The outer end of a drone's tailplane is open and needs a streamlined closure, the same piece for left and right.

Datum: the skins' end, y outward. There the section is symmetric, 351 mm long and 38 mm thick, with 1 mm skins. The nose line sweeps back 14°, and the trailing edge runs straight outward. The end rib stands 3 mm proud of the skins' end, and lies 1.15 mm under the outside. Over the rear 119 mm the neighbour is a moving elevator instead: it swings 30° up and down, and its end lies 2 mm inboard of the datum.

Air loads stay below 10 N at 100 km/h; knocks in the van are worse. Sun and rain. Annual quantity 80.

The shape curves in every direction and only 80 are needed, so I print it in PA12 powder and paint it. Nylon takes knocks without cracking.

The section carries on from the skins, then closes over the last 44 mm along a quarter ellipse, while the nose sweeps back another 58 mm. Top and bottom match, so one piece serves both sides when turned over.

The walls are 1 mm, like the skins. The hollow therefore slips over the rib's 3 mm of protrusion, with 0.15 mm left for adhesive. The outermost end is 5 mm thick, because that is what hits the van's wall. The hollow also stops short of the trailing edge, which stays solid where two thin walls would be fragile.

The inner edge starts 0.09 mm outside the datum, which keeps the elevator's 2 mm gap through its whole swing.

CAD program (CadQuery, mm):

```python
"""Tail tip, as it lies on the left. x points forward, z up, and y outward from the drone's middle: the datum, the skins' end, lies at y = 828, and the trailing edge at x = -2445."""

import math
import cadquery as cq

SEAM = 0.09  # the tip starts so far outside the skins' end
TAIL_SKIN = 1.0
TIP_LAST = 80
TAIL = [(0, -2445, -1889, 53), (876, -2445, -2106, 37)]  # rows: y, trailing edge, leading edge, thickness
TAIL_EDGE = 0.6  # thickness at the trailing edge, above and below
TAIL_END = 828
# where its rounding starts and ends, and how far its leading edge would sweep back at the ellipse's pole; the cut at TIP_LAST degrees leaves 58 of the 70
TIP_START, TIP_END, TIP_SWEEP = TAIL_END + 4, 876, 70  # it is a cap with a bonded seam


def sin(a):
    return math.sin(math.radians(a))


def steps(a, b, count):
    return [a + (b - a) * k / count for k in range(count + 1)]


def straight(rows, x):
    """The row at x, on a straight line through the two given rows."""
    first, last = rows
    t = (x - first[0]) / (last[0] - first[0])
    return [a + (b - a) * t for a, b in zip(first[1:], last[1:])]


def curve(point, values):
    """A spline through point(v) for the given values."""
    ways = [(point(v + 2e-3) - point(v - 2e-3)) * (1 / 4e-3) for v in (values[0], values[-1])]
    return cq.Edge.makeSpline([point(v) for v in values], tangents=ways, parameters=values, scale=False)


def closed(edge):
    """The edge, closed by a straight line."""
    return cq.Wire.assembleEdges([edge, cq.Edge.makeLine(edge.endPoint(), edge.startPoint())])


def foil_point(y, t, rear, front, thick):
    """The outside at y; t runs from the trailing edge below (-1) round the nose (0) to the trailing edge above (1)."""
    u, side = t * t, 1 if t > 0 else -1
    half = 5 * thick * (0.2969 * abs(t) - 0.126 * u - 0.3516 * u ** 2 + 0.2843 * u ** 3 - 0.1036 * u ** 4) + TAIL_EDGE * u
    return cq.Vector(front - u * (front - rear), y, side * half)


def tip_point(y, t):
    """The outside of the tip: straight up to its start, then a quarter ellipse that is cut off just before its pole."""
    rear, front, thick = straight(TAIL, y)
    full = math.sqrt(1 - (max(y - TIP_START, 0) / (TIP_END - TIP_START) * sin(TIP_LAST)) ** 2)
    return foil_point(y, t, rear, front - TIP_SWEEP * (1 - full), thick * full)


def tip_under(y, depth, t):
    """The point of the section y that lies depth under the tip's outside, which belongs to a section further out."""
    outer = y
    for _ in range(4):
        out = (tip_point(outer + 0.05, t) - tip_point(outer - 0.05, t)).cross(tip_point(outer, t + 1e-3) - tip_point(outer, t - 1e-3)).normalized()
        p, outer = tip_point(outer, t) - out * depth, y + depth * out.y
    return cq.Vector(p.x, y, p.z)


def section(depth, reach, y):
    return closed(curve(lambda t: tip_under(y, depth, t), steps(-reach, reach, 20)))


def tip_loft(skin, reach, start, depth):
    """The tip's body from the sections at start and along its rounding."""
    rounding = [TIP_START + (TIP_END - depth - TIP_START) * sin(a) / sin(TIP_LAST) for a in steps(0, TIP_LAST, 8)]
    bowed = cq.Solid.makeLoft([section(skin, reach, y) for y in rounding])
    root = cq.Solid.makeLoft([section(skin, reach, y) for y in (start, TIP_START)], True)
    return cq.Workplane(obj=root).union(cq.Workplane(obj=bowed))


tip = tip_loft(0, 1, TAIL_END + SEAM, 0)
tip = tip.cut(tip_loft(TAIL_SKIN, 0.96, TAIL_END - 2, 5))

result = tip
```
